- A quadcopter of up to 0.3 kg lands on four of these, on studio floors and concrete.
- Each goes on the flat underside of the belly plate, its centre 6.5 mm inward from a leg screw. That screw's head is 3.5 mm across and 1.3 mm high.
- Other screw heads under the plate stand 1.6 mm proud. None may touch the floor.
- At the narrowest place the plate is 9.1 mm wide.
- Crews wear them out; a new one must go on in seconds.
- 8,000 a year, plus spares.

Cushioning and quick replacement both point to foam, die-cut from sheet and stuck on. A disc needs no aligning.

Two neighbours set the diameter. The plate is 9.1 mm wide, and the screw head's edge is 6.5 - 1.75 = 4.75 mm from the pad's centre. A 9 mm disc fits both, with 0.25 mm to the head.

It is 4 mm thick. The tallest head stands 1.6 mm proud, so the foam can squash by 2.4 mm before metal meets the floor. At rest each pad carries about 0.74 N on 64 mm², or 0.012 MPa, a light load that leaves the squash for landings.

The model, in CadQuery:

```python
"""Landing pad."""

import cadquery as cq

FOOT_D = 9
FOOT_T = 4

result = cq.Workplane("XY").circle(FOOT_D / 2).extrude(FOOT_T)
```
